Two sheet-metal cases of a rotary evaporator stand side by side with a 1 mm gap: controls on the left, hot-water bath on the right. Please design the seal that keeps spilled water and solvent out of that gap.

Take y from the front edge and z from the bench, in mm. Both cases are 380 deep and run from z 12 to 166. The front is upright to z 26, then leans back 15°. Outside corners have a 3.5 radius. The bath case offers a flat wall. The control case offers a flange 24 deep along the top, but only 1.5 wide sheet edges down the front and back. Below, a floor plate with drain slots closes both cases.

Two 3.5 mm screws cross the gap at y 130 and 230, z 151, and pull the cases together. Cables cross at y 320, z 60 and 100, in 12 mm grommets. We build 1,500 machines a year, with one seal each.

Foam suits a seam between folded cases, because it takes up their unevenness under the pull of only two screws. The sheet is 1.5 mm thick and the gap 1 mm, so it is squeezed by 0.5 / 1.5, a third. It must be closed-cell EPDM: at that squeeze an open-cell foam would let water through, and EPDM withstands water and solvents such as ethanol and acetone. Hexane and toluene swell it, so the manual must tell users to wipe up such spills at once.

The seal is one piece, cut on a steel-rule die, so there are no joints at the corners where water could enter. Its own adhesive holds it to the flat wall of the bath case. It follows the cases' outline as an upside-down U and stays open at the bottom, where the floor's slots drain what gets in.

Along the top it is 24 mm wide, like the flange it meets. Down the front and back it is about 20 mm wide. A strip as narrow as the 1.5 mm edges would miss them if the cases sat slightly out of line, and would have little adhesive. The screw holes are 5 mm, which keeps the foam 0.75 mm away from the threads.

CAD program (build123d, mm):

```python
"""Case gasket, drawn lying flat: x is the brief's y, y is its z. The upper face, at z 1.5, bears the adhesive."""

from itertools import pairwise
from math import acos, hypot, radians, sin, tan
from build123d import *

def tand(a): return tan(radians(a))


SHEET = 1.5
BEND_R = 2
OUT_R = BEND_R + SHEET
FOOT_H = 10
FLOOR_T = 2
DEPTH = 380
TOP = 166
LIP = 26
SLOPE = 15
BOTTOM, SETBACK = FOOT_H + FLOOR_T, (TOP - LIP) * tand(SLOPE)
RETURN = 20
INNER_FLANGE = 24
CASE_GASKET_T = 1.5
CASE_GASKET_HOLE = 5
TIE_SCREWS = [(y, TOP - 15) for y in (130, 230)]
HIGH = (Align.CENTER, Align.CENTER, Align.MAX)
CUT = Mode.SUBTRACT


def rounded(points):
    """Corners (x, y, radius) become arcs (x, y, mid x, mid y)."""
    out = []
    for k, point in enumerate(points):
        if len(point) != 3:
            out.append(tuple(point))
            continue
        p, r = Vector(*point[:2]), point[2]
        u, v = ((Vector(*points[j % len(points)][:2]) - p).normalized() for j in (k - 1, k + 1))
        half = acos(u.dot(v)) / 2
        a, m, b = p + u * (r / tan(half)), p + (u + v).normalized() * (r / sin(half) - r), p + v * (r / tan(half))
        if not out or hypot(a.X - out[-1][0], a.Y - out[-1][1]) > 1e-6:
            out.append((a.X, a.Y))
        out.append((b.X, b.Y, m.X, m.Y))
    return out


def outline(points):
    points = rounded(points)
    return Face(Wire([Edge.make_three_point_arc(a[:2], b[2:], b[:2]) if len(b) == 4 else Edge.make_line(a[:2], b[:2])
                      for a, b in pairwise(points + [points[0][:2]]) if hypot(a[0] - b[0], a[1] - b[1]) > 1e-6]))


def prism(face, plane, length, taper=0):
    with BuildPart() as body:
        with BuildSketch(plane):
            add(face)
        extrude(amount=length, dir=plane.z_dir, taper=taper)
    return body.part


def holes(plane, spots, d, depth):
    with Locations(plane), Locations(*spots):
        Cylinder(d / 2, depth, align=HIGH, mode=CUT)


WRAP = [(DEPTH - RETURN, BOTTOM), (DEPTH, BOTTOM, OUT_R), (DEPTH, TOP, OUT_R), (SETBACK, TOP, OUT_R), (0, LIP, OUT_R), (0, BOTTOM, OUT_R), (RETURN, BOTTOM)]
CASE_GASKET = WRAP + [(RETURN, LIP), (SETBACK + 14, TOP - INNER_FLANGE, 5), (DEPTH - RETURN, TOP - INNER_FLANGE, 5)]

with BuildPart() as gasket:
    add(prism(outline(CASE_GASKET), Plane.XY, CASE_GASKET_T))
    holes(Plane.XY.offset(CASE_GASKET_T), TIE_SCREWS, CASE_GASKET_HOLE, CASE_GASKET_T)

result = gasket.part
```
